- Closes a bearing seat in the side of a belt axis's end block and keeps the bearing in. Nine per robot, so 900 a year.
- Datum: the bearing's axis, on the block's side face.
- The seat is a 22 mm bore. The bearing's outer ring lies 1.1 mm below the face when the shaft is centred. Only that ring, from 19 mm outward, may be touched.
- The shaft needs 0.2 mm of end play in all, shared by two sides.
- Fastened to four M4 threads on a 35 mm square.
- Must stay inside the block's face: 24 mm toward the profile, 27 away from it, 23 to either side.
- On one cap in nine, an arm is clamped to the outer face by two of the screws, and passes on up to 135 N.
- Dust and smoke around it; no thrust by design.

The cap does two jobs: it centres itself in the bore and it stops the outer ring. Both fall to one ring-shaped spigot, 19 mm inside and 21.96 outside, so it fits the 22 mm bore and never touches the inner ring. It is 1 mm high. The bearing lies 1.1 mm down, so each side keeps 0.1 mm and the pair gives the 0.2 mm of play. A tapered tip leads it in.

That height is the one size that counts, and milling spigot and seating face in one setting holds it. 6061 plate suits that, and leaves a flat outer face for the arm. The plate is 44 mm square and 2.5 mm thick, with 4 mm corners, inside the block's outline on every side. Four 4.5 mm holes pass the screws, and a 13 mm eye is left open in the middle.

So the cap doesn't keep dust and smoke out: the eye opens straight onto the bearing, and a plain 608 has no seals. Closing the eye would shield only one side, as the bearing's other side lies open to the belt. The bearings' designer is therefore asked for 608-2RS, sealed on both sides and of the same 8 x 22 x 7 mm. The seals lie within that width, so spigot and eye suit it as they are.

CAD program (CadQuery, mm):

```python
"""Bearing cap."""

import cadquery as cq

BEARING_D = 22
SHOULDER_D = 19
SPIGOT_H = 1
SIDE_PITCH = 35
CAP_SIDE, CAP_T, CAP_R, CAP_EYE = 44, 2.5, 4, 13  # the open eye needs a sealed bearing, 608-2RS
CLEARANCE = {3: 3.4, 4: 4.5, 5: 5.5, 6: 6.6}


def square(pitch):
    return [(x, y) for x in (-pitch / 2, pitch / 2) for y in (-pitch / 2, pitch / 2)]


def spigot():
    """Centres the cap in the bearing seat, and bears on the outer ring only."""
    return (
        cq.Workplane("XZ")
        .polyline([
            (SHOULDER_D / 2, 0),
            (SHOULDER_D / 2, -SPIGOT_H),
            (BEARING_D / 2 - 0.32, -SPIGOT_H),
            (BEARING_D / 2 - 0.02, 0.3 - SPIGOT_H),
            (BEARING_D / 2 - 0.02, 0),
        ])
        .close()
        .revolve(360, (0, 0, 0), (0, 1, 0))
    )


def make_bearing_cap():
    return (
        cq.Workplane("XY")
        .rect(CAP_SIDE, CAP_SIDE)
        .extrude(CAP_T)
        .edges("|Z")
        .fillet(CAP_R)
        .faces(">Z")
        .workplane(origin=(0, 0, CAP_T))
        .hole(CAP_EYE)
        .pushPoints(square(SIDE_PITCH))
        .hole(CLEARANCE[4])
        .union(spigot())
    )


result = make_bearing_cap()
```
